A mower charges through one contact on each side of its tail, so 120,000 a year are needed. The contact lies on a plastic ledge 71 mm long, 11 mm wide and 2.2 mm thick. Taking the middle of the ledge's outer face as datum, the station's sprung finger lands up to 25 mm either way along it and 3 mm either way across. Anything that passes through the ledge must run 14.7 degrees off square, leaning toward the rear end as it goes in, because the panel is moulded in that direction. The charging lead arrives behind the ledge's front end. It carries 1.6 A at 25.6 V, and the contact stays out in rain, wet grass and fertiliser dust for years while the finger rubs it daily.

A flat bar with its ends bent through the ledge needs no screw or rivet, and its front leg gives the lead a place to be joined. At this volume it is sheared from slit strip of annealed phosphor bronze C51000 and bent on a multi-slide; nickel plating keeps the rubbed face from tarnishing. Brass bends as tightly and conducts better, but it is the wrong metal here: wet fertiliser dust can give off ammonia, which cracks brass that was bent cold, and folding the feet stretches their outside by about half, which splits the nickel just there. The bronze that is bared at these folds resists this cracking far better.

The face is 65 mm long and 7 wide, which covers the finger's landing zone and leaves a rim of ledge all round. At 0.8 mm thick the section is 5.6 mm², so 1.6 A is only 0.3 A/mm². The thickness is there for stiffness and wear.

Both legs lean 14.7 degrees, so they slide straight through slots that the panel's mould can form. After fitting, their ends are folded toward each other under the ledge, as feet 3.9 mm long that grip its 2.2 mm. The outer bends have a 1.6 mm radius, so the finger meets no sharp end.

CAD program (build123d, mm):

```python
"""Charging strip of annealed phosphor bronze C51000, nickel-plated; drawn as fitted, with its feet folded. The origin is the middle of its outer face, 0.8 mm outside the ledge's outer face; x runs toward the rear end, z outward."""

import math
from build123d import *

DRAFT = 0.7


def lean(height, draft=DRAFT):
    return abs(height) * math.tan(math.radians(draft))


def contour(points, z, inset=0.0, radius=0.0, least=0.4):
    """A polygon at height z, moved inward by inset, with round corners no tighter than least; a third figure on a corner is its own radius."""
    flat = [Vector(p[0], p[1], z) for p in points]
    turn = math.copysign(1, sum(a.cross(b).Z for a, b in zip(flat, flat[1:] + flat[:1])))
    corners = []
    for k, p in enumerate(flat):
        u, v = (p - flat[k - 1]).normalized(), (flat[(k + 1) % len(flat)] - p).normalized()
        p = p + Vector(-u.Y - v.Y, u.X + v.X) * (turn * inset / (1 + u.dot(v)))
        r = points[k][2] if len(points[k]) > 2 else radius
        if r:
            r, half = max(r - inset * math.copysign(1, turn * u.cross(v).Z), least), math.acos(u.dot(v)) / 2
            corners.append([p - u * (r * math.tan(half)), p + (v - u).normalized() * (r / math.cos(half) - r), p + v * (r * math.tan(half))])
        else:
            corners.append([p])
    edges = []
    for corner, following in zip(corners, corners[1:] + corners[:1]):
        edges += [Edge.make_three_point_arc(*corner)] if len(corner) > 1 else []
        edges.append(Edge.make_line(corner[-1], following[0]))
    return Wire(edges)


def tiers(points, levels, radius=0.0, plane=Plane.XY, least=0.4):
    """The outline lofted straight through levels of (height, inset)."""
    return Solid.make_loft([plane * contour(points, z, inset, radius, least) for z, inset in levels], ruled=True)


def block(points, z0, z1, radius=0.0, inset=0.0, draft=DRAFT, plane=Plane.XY):
    """The outline extruded from z0 to z1, narrowing by the draft (widening, if that is negative)."""
    return tiers(points, [(z0, inset), (z1, inset + math.copysign(lean(z1 - z0, abs(draft)), draft))], radius, plane)


ALONG_Y = Plane((0, 0, 0), x_dir=(1, 0, 0), z_dir=(0, -1, 0))  # outlines in x, z; heights are -y


def front_view(points, y0, y1, radius=0.0):
    return block(points, -y0, -y1, radius, draft=0, plane=ALONG_Y)


CHARGE_FROM = (93, 19, 203.5)
CHARGE_TO = (76.5, 81, 213)
CHARGE_W = 7
CHARGE_T = 0.8
LEDGE_T, CHARGE_FOOT = 2.2, 3.9  # the legs are folded under the ledge


def charge_plane():
    """The charging strip lies on this plane, along its x."""
    a, b = Vector(CHARGE_FROM), Vector(CHARGE_TO)
    return Plane((a + b) / 2, x_dir=b - a, z_dir=(b - a).cross(Vector(0, a.Z - b.Z, b.Y - a.Y)))


def charge_length():
    return round((Vector(CHARGE_TO) - Vector(CHARGE_FROM)).length)


def charge_skew():
    """The strip's legs run straight across the mower: so many degrees off square."""
    return round(math.degrees(math.asin(-charge_plane().x_dir.X)), 1)


half, t, under, slant, r = charge_length() / 2, CHARGE_T, -CHARGE_T - LEDGE_T, math.radians(charge_skew()), 0.4
outer = lambda s, z: s * half - z * math.tan(slant)
inner = lambda s, z: outer(s, z) - s * t / math.cos(slant)
toe = lambda s: outer(s, under - t) - s * CHARGE_FOOT
end = lambda s: [(outer(s, 0), 0, 2 * t), (outer(s, under - t), under - t, r + t), (toe(s), under - t), (toe(s), under), (inner(s, under), under, r), (inner(s, -t), -t, t)]
with BuildPart() as strip:
    add(front_view(end(1) + end(-1)[::-1], -CHARGE_W / 2, CHARGE_W / 2))

result = strip.part
```
